The hinge barrel of a gripper jaw is wanted. It swings 60° about a fixed 16 mm shaft, between two fixed faces 292 mm apart. A flanged bronze bush goes in each end: 22 mm outside, 13 mm long behind a 3 mm thick flange. The jaw's 5 mm plate is welded along the barrel, its near face 15 mm from the hinge axis, and two cranks are welded on close to mid-length. The cranks drive the jaw with up to 130 N m, and each end of the barrel bears about 1.1 kN on the shaft. Cement dust and daily knocks are normal. The yearly need is 600.

The barrel must reach both bushes, stay stiff between them and accept long welds. I turn it from S355, 30 mm outside, so the jaw's plate rests on it directly.

Length follows from the gap: 285 mm plus two 3 mm flanges is 291 mm, leaving 1 mm of play. A 20 mm bore clears the shaft by 2 mm all round, so only the bushes touch it, even if welding bows the barrel a little.

Each end is opened to 22 mm for 18 mm, deeper than the bush's 13 mm, so the flange seats before the bush can bottom. These seats are reamed after welding, because the heat pulls them out of round. With 1.1 kN at an end and about 120 mm to the nearest crank, bending is 132 N m, or 62 MPa in the 30 × 20 section.

The part in OpenSCAD (millimetres):

```openscad
// Jaw tube.

$fn = 96;

JAW_TUBE_D = 30;
JAW_TUBE_BORE = 20;
JAW_TUBE_L = 285;
JAW_SEAT_DEPTH = 18;
JAW_BUSH = [16, 22, 16, 28, 3];  // ISO 2795

// Profiles are lists of [diameter, z].
function barrel(d, length, edge = 0.5) = [
    [d - 2 * edge, 0],
    [d, edge],
    [d, length - edge],
    [d - 2 * edge, length]
];

function reversed(profile) = [for (i = [len(profile) - 1 : -1 : 0]) profile[i]];

function flipped(profile, length) = [for (p = reversed(profile)) [p[0], length - p[1]]];

JAW_SEAT = [
    [JAW_BUSH[1] + 1, 0],
    [JAW_BUSH[1], 0.5],
    [JAW_BUSH[1], JAW_SEAT_DEPTH],
    [JAW_TUBE_BORE, JAW_SEAT_DEPTH + (JAW_BUSH[1] - JAW_TUBE_BORE) / 2 / tan(59)]
];
outside = barrel(JAW_TUBE_D, JAW_TUBE_L);
inside = concat(JAW_SEAT, flipped(JAW_SEAT, JAW_TUBE_L));

rotate_extrude()
    polygon([for (p = concat(outside, reversed(inside))) [p[0] / 2, p[1]]]);
```
